The wheeled base of a plastic granulator is a sheet box. This part closes its right side and the strip of front beside the bin door. x runs right from the middle, y rearward from the rotor axis, z up from the floor.

- Outer faces: side at x 238, front at y -270. Rear end at y 535, lower edge at z 100.
- The front strip ends at x 179 as the door's jamb; the latch bolt catches 5 behind it.
- The deck rests on it at z 465, from the front to y 255.
- Inside it meets the floor (z 110 to 113), a bulkhead (y 228 to 231, up to z 465) and the rear wall (y 531 to 535, up to z 252).
- When the machine's top is tilted open, a plate reaching x 235 slopes down at 45° through y 535, z 429. Stay clear of it.
- Hooks needing 45 openings lift the base and hang it for painting.
- Load: half of 350 kg, 1,720 N.
- 200 a year.

Side and front strip are one piece of 4 mm S235, laser cut and folded once. The fold replaces a welded seam at the front corner and stiffens the door's jamb.

Strength does not set the thickness: 1,720 N on the level top edge, 525 x 4, is 0.8 MPa.

Behind y 255 the top edge falls in a straight line to z 275 at the rear end. A square corner would stand at z 465 there, 36 above the underside of the tilted plate, and would stop the machine from opening. The slope leaves about 109 between them.

Two 45 holes at z 398, at y -155 and 195, take the hooks. They lie in the full-height part of the wall, one on each side of the middle of the deck's support, so the base hangs from two points a side. Laser cutting makes them with the outline.

The model, in CadQuery:

```python
"""Base right wall."""

import cadquery as cq

BASE_T = 4
BASE_X = 238
BASE_FRONT = -270
BASE_REAR = 535
BASE_KNEE = 255
BASE_Z = 100
WALL_END_Z = 275
BASE_TOP = 465
HOOK_HOLE_D, HOOK_HOLES = 45, [(y, 398) for y in (-155, 195)]  # the base is lifted and hung for painting by them
IN_X = BASE_X - BASE_T
OPENING_X = 179

BEND_R = 2 * BASE_T  # outside; the inside radius is BASE_T

wall = (
    cq.Workplane("XY", origin=(0, 0, BASE_Z))
    .moveTo(OPENING_X, BASE_FRONT)
    .lineTo(BASE_X - BEND_R, BASE_FRONT)
    .tangentArcPoint((BASE_X, BASE_FRONT + BEND_R), relative=False)
    .lineTo(BASE_X, BASE_REAR)
    .lineTo(IN_X, BASE_REAR)
    .lineTo(IN_X, BASE_FRONT + BEND_R)
    .tangentArcPoint((BASE_X - BEND_R, BASE_FRONT + BASE_T), relative=False)
    .lineTo(OPENING_X, BASE_FRONT + BASE_T)
    .close()
    .extrude(BASE_TOP - BASE_Z)
)

slope = (
    cq.Workplane("YZ", origin=(IN_X, 0, 0))
    .polyline([(BASE_KNEE, BASE_TOP), (BASE_REAR, WALL_END_Z), (BASE_REAR, BASE_TOP)])
    .close()
    .extrude(BASE_T)
)

hook_holes = (
    cq.Workplane("YZ", origin=(IN_X, 0, 0))
    .pushPoints(HOOK_HOLES)
    .circle(HOOK_HOLE_D / 2)
    .extrude(BASE_T)
)

result = wall.cut(slope).cut(hook_holes)
```
